- Closes the opening in a cooling unit's roof through which a fitter reaches two capped copper pipes.
- Datum: centre of the opening, on the roof's upper face.
- Opening: 360 mm in x by 300 mm in y, in flat 1.5 mm steel sheet.
- Fixing points in the roof: x ±192, y ±130.
- Pipe grommets in the roof begin at x −227.
- Nothing may rise more than 6 mm above the roof.
- Indoors; slight air pressure from below, no other load. Opened at installation and seldom after.
- Quantity: 1,500 a year.

This is a flat cover with almost no load, so I keep it flat: 1.21 mm mild steel, laser-cut and powder-coated. Folded edges would add work and height for nothing.

It is 408 × 330 mm. That laps the roof by 24 mm at the two ends that carry the screws, where the holes need metal on both sides, and by 15 mm along the other two. The end at x −204 stays 23 mm clear of the pipe grommets.

Four 4.6 mm holes take 4.2 mm tapping screws with some play. Sheet and screw head together rise under 5 mm. The corners have a 5 mm radius, so they don't catch a sleeve.

CAD program (FreeCAD, mm):

```python
"""Hatch."""

import FreeCAD as App
import Part
from FreeCAD import Vector

SKIN = 1.21
SHEET_HOLE = 4.6
HATCH = (360, 300)
SIDES = (-1, 1)


def grid(w, h):
    return [(i * w / 2, j * h / 2) for i in SIDES for j in SIDES]


HATCH_SCREWS = grid(HATCH[0] + 24, HATCH[1] - 40)


def plate(w, h, t, radius):
    box = Part.makeBox(w, h, t, Vector(-w / 2, -h / 2, 0))
    upright = [e for e in box.Edges if abs(e.tangentAt(e.FirstParameter).z) > 0.99]
    return box.makeFillet(radius, upright)


holes = [
    Part.makeCylinder(SHEET_HOLE / 2, SKIN + 2, Vector(x, y, -1))
    for x, y in HATCH_SCREWS
]
result = plate(HATCH[0] + 48, HATCH[1] + 30, SKIN, 5).cut(holes)
Part.show(result)
```
